- The front of a sensor head's hood is open round a detector. This part shuts off the space behind it, where a circuit board sits.
- Datum: the top of the flat base plate, on its centreline.
- Hood: inside it is 111 mm wide at the plate, leaning in by 1.2° on each side, and 91.7 mm high, with upper corners of about 3 mm radius. It varies by a few tenths of a millimetre from piece to piece.
- The hood is lowered on last and must also come off again.
- Along the head there are 34 mm between the detector's rear end and a cable hatch.
- One 4 mm cable passes, 41 mm above the plate. It comes with a four-way plug on its end at the circuit board.
- No load but air and dust; 0 to 40 °C.
- 120 a year.

A rigid wall would need a seal of its own against a hood that is never quite the same size. Closed-cell foam is wall and seal in one, and it weighs next to nothing.

The outline follows the hood's inside but is 0.5 mm larger at each side and at the top: 112 mm wide at the foot and 92.2 mm high. The hood squeezes it on the way down. Its sides lean in by the same 1.2°, so the squeeze comes only in the last part of the travel and doesn't drag the foam along. The upper corners have a 3.5 mm radius.

At 6 mm thick it stands upright on its glued foot until the hood goes on, and fits easily between detector and hatch.

The cable gets a 4.3 mm hole, so little dust can pass round it. But the cable's plug is wider than that and wouldn't go through a closed hole. So a straight knife cut, 49 mm long, runs from the hole up to the top edge, and the cable is laid in from above. The hood's squeeze from both sides keeps the cut shut. The wall is cut flat from sheet.

CAD program (build123d, mm):

```python
"""Dust wall. Shuts the hood behind the detector, whose arch is open.

Drawn lying flat: y is the height above the plate, and z goes through the thickness.
"""

from math import hypot, radians, tan
from build123d import *

DUST_WALL_T = 6
TOP_X = 58
TOP_H = 94
TOP_WALL = 2.5
HOOD_DRAFT = 1.2
HOOD_GAP = 0.2
DETECTOR_Z = 41
CUT = 0.1  # only to show the knife cut, which takes no foam away
DOWN = (Align.CENTER, Align.CENTER, Align.MAX)


def drill(places, d, depth):
    with Locations(*places):
        Cylinder(d / 2, depth, align=DOWN, mode=Mode.SUBTRACT)


def outline(points, plane=Plane.XY):
    """A polygon; a third number rounds that corner."""
    with BuildSketch(plane) as sketch:
        turn = sum(a[0] * b[1] - a[1] * b[0] for a, b in zip(points, [*points[1:], points[0]]))
        Polygon(*[p[:2] for p in (points if turn > 0 else points[::-1])], align=None)
        for radius in {p[2] for p in points if len(p) > 2 and p[2]}:
            fillet([v for v in sketch.vertices() if any(p[2:] == (radius,) and hypot(v.X - p[0], v.Y - p[1]) < 1e-4 for p in points)], radius)
    return sketch.sketch


half, height = TOP_X - TOP_WALL + 0.5, TOP_H - TOP_WALL + HOOD_GAP + 0.5
top = half - height * tan(radians(HOOD_DRAFT))
with BuildPart() as wall:
    extrude(outline([(-half, 0), (half, 0), (top, height, 3.5), (-top, height, 3.5)]), amount=DUST_WALL_T)
    drill([Pos(0, DETECTOR_Z, DUST_WALL_T)], 4.3, DUST_WALL_T)  # for the detector's cable
    with Locations((0, DETECTOR_Z, 0)):  # from the hole out past the top edge: the cable's plug is wider than the hole
        Box(CUT, height, DUST_WALL_T, align=(Align.CENTER, Align.MIN, Align.MIN), mode=Mode.SUBTRACT)

result = wall.part
```
